Rain must not pass between a drone's body and its removable cover. The body's rim has a flat ledge 2.7 mm wide round an upright lip 6 mm high; from the centre, the ledge's outer corners lie at (±53.7, ±163), (±114.3, ±128), (±128, ±56) and (±168, ±35) mm, and the cover's 2 mm edge, whose outside stands 0.3 mm out past the ledge, stops 1 mm above the ledge, held by only six M3 screws. The seal is renewed when worn, lives outdoors, and 1,500 are needed a year.

With six screws round a perimeter of about 1.1 metres, the seal has to close under little force. Closed-cell foam does so, and does not soak up water; solid rubber would lift the cover between the screws.

The strip is 1.5 mm thick in a 1 mm gap, so it is squeezed by a third. It is 3 mm wide: its inner edge stands 0.05 mm off the lip, which locates it, and its outer edge reaches 0.35 mm past the ledge, so the whole edge of the cover lands on foam.

The shape is flat with one thickness, so a steel-rule die cuts it from sheet in one stroke. It is a single closed ring, without a joint that could leak.

CAD program (build123d, mm):

```python
"""Canopy gasket."""

from math import cos, radians, sin
from build123d import *

FACE_R, FACE_HALF = 168, 35  # the six faces that the arms leave by
NOTCH = (128, 56)  # re-entrant corner above each leg
LIP_STEP = 2.7
GASKET_W, GASKET_T = 3, 1.5


def turn(point, angle):
    c, s = cos(radians(angle)), sin(radians(angle))
    return (point[0] * c - point[1] * s, point[0] * s + point[1] * c)


def about_y(half):
    """An outline from its half on +x."""
    return half + [(-x, y) for x, y in reversed(half) if x]


def edges_of(points):
    return list(zip(points, points[1:] + points[:1]))


def anticlockwise(points):
    return points if sum(a[0] * b[1] - a[1] * b[0] for a, b in edges_of(points)) > 0 else points[::-1]


def inset(points, distance):
    """The polygon with each side moved inward."""
    points = anticlockwise(points)
    normals = [Vector(a[1] - b[1], b[0] - a[0]).normalized() for a, b in edges_of(points)]
    moved = [Vector(p) + (m + n) * (distance / (1 + m.dot(n))) for p, m, n in zip(points, normals[-1:] + normals, normals)]
    return [(p.X, p.Y) for p in moved]


def outline(points, radius=0, plane=Plane.XY):
    with BuildSketch(plane) as sketch:
        Polygon(*anticlockwise(points), align=None)
        if radius:
            fillet(sketch.vertices(), radius)
    return sketch.sketch


def corner(arm, side):
    return turn((FACE_R, side * FACE_HALF), arm)


OUTLINE = about_y([corner(300, -1), corner(300, 1), (NOTCH[0], -NOTCH[1]), corner(0, -1), corner(0, 1), NOTCH, corner(60, -1), corner(60, 1)])


def gasket_plan():
    with BuildSketch() as plan:
        add(outline(inset(OUTLINE, LIP_STEP - GASKET_W - 0.05)))
        add(outline(inset(OUTLINE, LIP_STEP - 0.05)), mode=Mode.SUBTRACT)
    return plan.sketch


with BuildPart() as gasket:
    extrude(gasket_plan(), GASKET_T)

result = gasket.part
```
